The housing of a cabless dozer narrows toward its hood. This panel covers the left of that narrowing and comes off to reach the controls.

Points are x forward from the sprocket axis, y left, z up from the ground, in mm:

- Upper edge, along the roof's shoulder: (720, 730, 2040), (1240, 640, 2058), (1790, 462, 1854).
- Front edge, along an air-intake screen welded to it: on from there to (1610, 517, 1679) and (1428, 400, 1346), then down to (1385, 416, 1084).
- Rear edge in the plane x 720, beside a side box.
- Lower edge just above a deck at z 1083, level, back to (720, 770). Two lugs there, at x 800 and 1170, are welded to it.
- Two tabs, each with an M8 thread, lie behind the upper edge. The threads stand 22 mm in from that edge, measured along the sheet and square to the edge from its points at x 800 and 1620.
- Rain, dust, washing. Five a year.

The edges do not lie in one plane, so the panel needs several facets. At five a year a pressed shape is out. I make it from one blank of 3 mm DC01, laser cut, with three straight folds of 4 mm inside radius and no welded seam.

The folds fan out from a common point at x 640, which lies 80 mm behind the panel's rear edge. They never meet in the metal: at that edge they are still about 56 and 37 mm apart. If they met inside the panel, the sheet could not be folded there without a cut and a weld.

One large facet runs from the shoulder to the intake, with a triangle behind it. Below it one facet turns in toward the hood, and the last goes down to the deck.

Two 9 mm holes near the upper edge take the M8 screws. With the two lugs at the foot, four fastenings free the whole panel.

CAD program (CadQuery, mm):

```python
"""Left cheek."""

import math
import cadquery as cq

T3 = 3.04
T13 = 12.7
CLEAR = {3: 3.4, 4: 4.5, 5: 5.5, 6: 6.6, 8: 9, 10: 11, 12: 13.5, 14: 15.5, 16: 17.5, 20: 22}
UP = (0, 0, 1)
FRAME_HIGH = 1070
BEND_R = 4
BEND_RELIEF = 1.5
DECK = FRAME_HIGH + T13  # top of the fenders
ROOF_Z = 2118
ROOF_HALF = 340
EAVES_Y = 730
EAVES_Z = 2040
CHEEK_X = 720
CROWN, BROW, BROW_END_X = (1330, ROOF_HALF, ROOF_Z), (1835, 290, 1892), 1790
CHEEK_APEX, CHEEK_UPPER, CHEEK_WAIST, CHEEK_FOOT = (640, 825, 1580), (1610, 517, 1679), (1428, 400, 1346), (1385, 416, DECK + 1)  # the cheek's folds fan out from the apex


def shoulder(x, y):
    return x, y, ROOF_Z - (ROOF_Z - EAVES_Z) * (y - ROOF_HALF) / (EAVES_Y - ROOF_HALF)


def normal_of(a, b, c):
    return (cq.Vector(b) - cq.Vector(a)).cross(cq.Vector(c) - cq.Vector(a)).normalized()


def toward_x(a, b, x):
    """Where the line through two points has that x."""
    a, b = cq.Vector(a), cq.Vector(b)
    return a + (b - a) * ((x - a.x) / (b.x - a.x))


def on_seam(a, b, below, x):
    """The inner face of the facet through three points, a tab's half width under its seam from a to b."""
    plane = cq.Plane(toward_x(a, b, x), cq.Vector(a) - cq.Vector(b), normal_of(a, b, below))
    return cq.Workplane(plane).center(0, -TAB_HALF)


TEMPLE = shoulder(1240, 640)
CHEEK_ROOTS = [toward_x(CHEEK_APEX, p, CHEEK_X) for p in (TEMPLE, CHEEK_UPPER, CHEEK_WAIST)]
BROW_END = toward_x(TEMPLE, cq.Vector(TEMPLE) + normal_of(CROWN, TEMPLE, BROW).cross(normal_of(CHEEK_APEX, TEMPLE, CHEEK_UPPER)), BROW_END_X)
CHEEK_HEEL = toward_x(CHEEK_FOOT, cq.Vector(CHEEK_FOOT) + normal_of(CHEEK_APEX, CHEEK_WAIST, CHEEK_FOOT).cross(cq.Vector(UP)), CHEEK_X)
TAB_HALF = 22
CHEEK_TABS = [on_seam(shoulder(CHEEK_X, EAVES_Y), TEMPLE, CHEEK_ROOTS[0], 800), on_seam(TEMPLE, BROW_END, CHEEK_UPPER, 1620)]
BODY_INSIDE = (500, 0, 1500)


def polygon_face(points):
    return cq.Face.makeFromWires(cq.Wire.makePolygon(points, close=True))


def folded(inside, *facets):
    """Sheet on the outside of flat facets. Each is folded from the first earlier one with which it shares an edge; its other shared edges are welded seams."""
    facets = [[cq.Vector(p) for p in facet] for facet in facets]
    normals = []
    for facet in facets:
        normal = sum((a.cross(b) for a, b in zip(facet, facet[1:] + facet[:1])), cq.Vector()).normalized()
        if normal.dot(facet[0] - cq.Vector(inside)) < 0:
            facet.reverse()
            normal = -normal
        normals.append(normal)
    setbacks, folds = [[0] * len(facet) for facet in facets], {}
    for j, facet in enumerate(facets):
        for i, a, b in [(i, a, b) for i in range(j) for a in range(len(facets[i])) for b in range(len(facet))]:
            if (facets[i][a] - facet[b - 1]).Length + (facets[i][a - 1] - facet[b]).Length < 1e-6:
                convex = normals[j].dot(normals[i].cross(facets[i][a] - facets[i][a - 1])) < 0
                radius, angle = BEND_R if convex else -BEND_R - T3, normals[i].getAngle(normals[j])
                setbacks[i][a] = setbacks[j][b] = 0.3 if j in folds else abs(radius) * math.tan(angle / 2)
                folds.setdefault(j, (i, a, b, radius, angle))
    flats, solids = [], []
    for facet, normal, back in zip(facets, normals, setbacks):
        inward = [normal.cross(facet[k] - facet[k - 1]).normalized() for k in range(len(facet))]
        flats.append([p + (m * (s - m.dot(n) * t) + n * (t - m.dot(n) * s)) * (1 / (1 - m.dot(n) ** 2)) for p, m, n, s, t in zip(facet, inward, inward[1:] + inward[:1], back, back[1:] + back[:1])])
        solids.append(cq.Solid.extrudeLinear(polygon_face(flats[-1]), normal * T3))
    for j, (i, a, b, radius, angle) in folds.items():
        start, way, skin = flats[i][a - 1], (flats[i][a] - flats[i][a - 1]).normalized(), normals[i] * T3
        ends = []
        for sign, p, q, neighbours in ((1, start, flats[j][b], (setbacks[i][a - 1], setbacks[j][(b + 1) % len(facets[j])])), (-1, flats[i][a], flats[j][b - 1], (setbacks[i][(a + 1) % len(facets[i])], setbacks[j][b - 1]))):
            step = sign * (q - p).dot(way)
            ends.append(p + way * (sign * (max(0, step) + BEND_RELIEF * (abs(step) > 1e-6 or any(neighbours)))))
        near, far = ends
        pivot = near - normals[i] * radius
        axis = normals[i].cross(normals[j]).normalized()
        solids.append(cq.Solid.revolve(polygon_face([near, far, far + skin, near + skin]), math.degrees(angle), pivot, pivot + axis))
    return cq.Workplane(obj=solids[0].fuse(*solids[1:]).clean())


upper, middle, lower = CHEEK_ROOTS
cheek = folded(BODY_INSIDE, [upper, TEMPLE, BROW_END, CHEEK_UPPER, middle], [shoulder(CHEEK_X, EAVES_Y), TEMPLE, upper], [middle, CHEEK_UPPER, CHEEK_WAIST, lower],
               [lower, CHEEK_WAIST, CHEEK_FOOT, CHEEK_HEEL])
for tab in CHEEK_TABS:
    cheek = cheek.cut(tab.circle(CLEAR[8] / 2).extrude(8, both=True))

result = cheek
```
